- Piston and rod in one, driving two gripper levers both ways, with a 3.8 mm stroke.
- Datum: the rear stop, which the piston's rear face touches when closed; Z forward.
- Cylinder: bore 16.005 mm to z 12.8; rod bearing 8.005 mm from there to z 20.6, with a seal at z 14 to 16.5 whose free lip is 7.7 mm.
- Levers: two forks side by side, 3.2 mm across in all, 4.8 mm high. They straddle a 2 x 6.3 mm needle roller at z 27 when closed.
- Also carried: O-ring 13 x 1.5; split magnet ring 15.4 x 12 x 2.5, read by switches outside; elastic bumper ring 12 x 7.2 x 1.5 against the front wall.
- Load at 0.7 MPa: 141 N forward, 106 N back.
- Air without oil, from 0.1 MPa. 10,000 a year.

The magnet has to be felt outside, so the metal must not draw in its field. Stainless 303 is non-magnetic and turns well; rod, lands and grooves come from one chucking.

Only the two 15.9 mm lands beside the O-ring run near the bore. The O-ring's groove is 13.35 mm, a squeeze of 11%, for low drag at 0.1 MPa.

The rod is 7.95 mm. Its last 7 mm drop to 7.5 mm, so the slotted end passes inside the seal's 7.7 mm lip; a 20 degree cone then spreads the lip.

A 3.6 mm slot takes both forks. The roller is pressed into a 1.98 mm hole against a shoulder, which centres it with its ends 0.6 mm below the surface. A small hole through the shoulder lets it be knocked out.

A 5 mm hollow from the rear lightens the rod and stops 3.2 mm short of the slot, so no air passes.

CAD program (build123d, mm):

```python
"""Piston."""

import math
from build123d import *

DRILL_POINT = 140
LEAD_IN = 0.3  # chamfer where one piece enters another
SEAL_LEAD = 20  # degrees a side, on each cone that a seal rides over
BORE = 16  # H7
ROD_BORE = 8  # H7
PISTON_L = 29.6
ROLLER_Z = 27
PISTON_D, ROD_D = BORE - 0.1, ROD_BORE - 0.05
LAND = 1
SEAL_GROOVE_D, SEAL_GROOVE_W = 13.35, 2  # a light squeeze of 11%, so that it runs at 0.1 MPa
MAGNET_D = 15.4
MAGNET_BORE = 12
MAGNET_W = 2.5
MAGNET_Z = 2 * LAND + SEAL_GROOVE_W
HEAD_L = MAGNET_Z + MAGNET_W + LAND
NOSE_D, NOSE_L = 7.5, 7  # the slotted end passes inside the rod seal's lip without touching it
CLEVIS_W, CLEVIS_DEPTH = 3.6, 6.5
HOLLOW_D, HOLLOW_DEPTH = 5, 19
ROLLER_L = 6.3
ROLLER_HOLE = 1.98
ROLLER_MOUTH = 0.4
ROLLER_DEPTH, ROLLER_DRILL, KNOCK_OUT_D = (NOSE_D + ROLLER_L) / 2, 1.75, 1.2
BUMPER_BORE = 7.2
BUMPER_GROOVE_W = 1.6
ON_FLOOR = (Align.CENTER, Align.CENTER, Align.MIN)
HANGING = (Align.CENTER, Align.CENTER, Align.MAX)


def point_length(d):
    """Length of a drill's point."""
    return d / 2 / math.tan(math.radians(DRILL_POINT / 2))


def lead_length(wide, narrow):
    """Length of a seal's lead-in between two diameters."""
    return (wide - narrow) / 2 / math.tan(math.radians(SEAL_LEAD))


def turned(outline):
    """A solid of revolution about Z through (radius, z) corners."""
    with BuildPart() as solid:
        with BuildSketch(Plane.XZ):
            Polygon(*outline, align=None)
        revolve(axis=Axis.Z)
    return solid.part


def blind_hole(d, depth, drill, drilled, mouth):
    """A hole down from z = 0: chamfered mouth, d as far as depth, then the pilot drill and its point."""
    return turned([(0, 0), (d / 2 + mouth, 0), (d / 2, -mouth), (d / 2, -depth), (drill / 2, -depth), (drill / 2, -drilled), (0, -drilled - point_length(drill))])


def facing(normal, points):
    """Places on a face whose outward normal is given."""
    return [Plane(origin=point, z_dir=normal).location for point in points]


def ring(outer, bore, height):
    with BuildPart() as solid:
        Cylinder(outer / 2, height, align=ON_FLOOR)
        Hole(bore / 2)
    return solid.part


def piston_outline():
    """From the rear face to the rod's end, without the grooves. Only the two lands beside the seal touch the bore."""
    head, collar, rod, nose = PISTON_D / 2, MAGNET_D / 2, ROD_D / 2, NOSE_D / 2
    return [(head - LEAD_IN, 0), (head, LEAD_IN), (head, MAGNET_Z), (collar, MAGNET_Z + LAND), (collar, HEAD_L - LEAD_IN), (collar - LEAD_IN, HEAD_L),
            (rod, HEAD_L), (rod, PISTON_L - NOSE_L - lead_length(ROD_D, NOSE_D)), (nose, PISTON_L - NOSE_L), (nose, PISTON_L - LEAD_IN), (nose - LEAD_IN, PISTON_L)]


with BuildPart() as piston:
    with BuildSketch(Plane.XZ):
        Polygon((0, 0), *piston_outline(), (0, PISTON_L), align=None)
    revolve(axis=Axis.Z)
    for z, d, width in ((LAND, SEAL_GROOVE_D, SEAL_GROOVE_W), (MAGNET_Z, MAGNET_BORE, MAGNET_W), (HEAD_L, BUMPER_BORE, BUMPER_GROOVE_W)):
        with Locations((0, 0, z)):
            add(ring(BORE, d, width), mode=Mode.SUBTRACT)
    add(turned([(0, 0), (HOLLOW_D / 2, 0), (HOLLOW_D / 2, HOLLOW_DEPTH), (0, HOLLOW_DEPTH + point_length(HOLLOW_D))]), mode=Mode.SUBTRACT)  # lightens the rod
    with Locations((0, 0, PISTON_L)):  # slot for the two forks
        Box(CLEVIS_W, ROD_BORE, CLEVIS_DEPTH, align=HANGING, mode=Mode.SUBTRACT)
    with Locations(*facing((1, 0, 0), [(NOSE_D / 2, 0, ROLLER_Z)])):  # the roller's seat, with a knock-out hole through its shoulder
        add(blind_hole(ROLLER_HOLE, ROLLER_DEPTH, KNOCK_OUT_D, NOSE_D, ROLLER_MOUTH), mode=Mode.SUBTRACT)
        with Locations((0, 0, -ROLLER_DEPTH)):
            Cone(0, ROLLER_DRILL / 2, point_length(ROLLER_DRILL), align=HANGING, mode=Mode.SUBTRACT)

result = piston.part
```
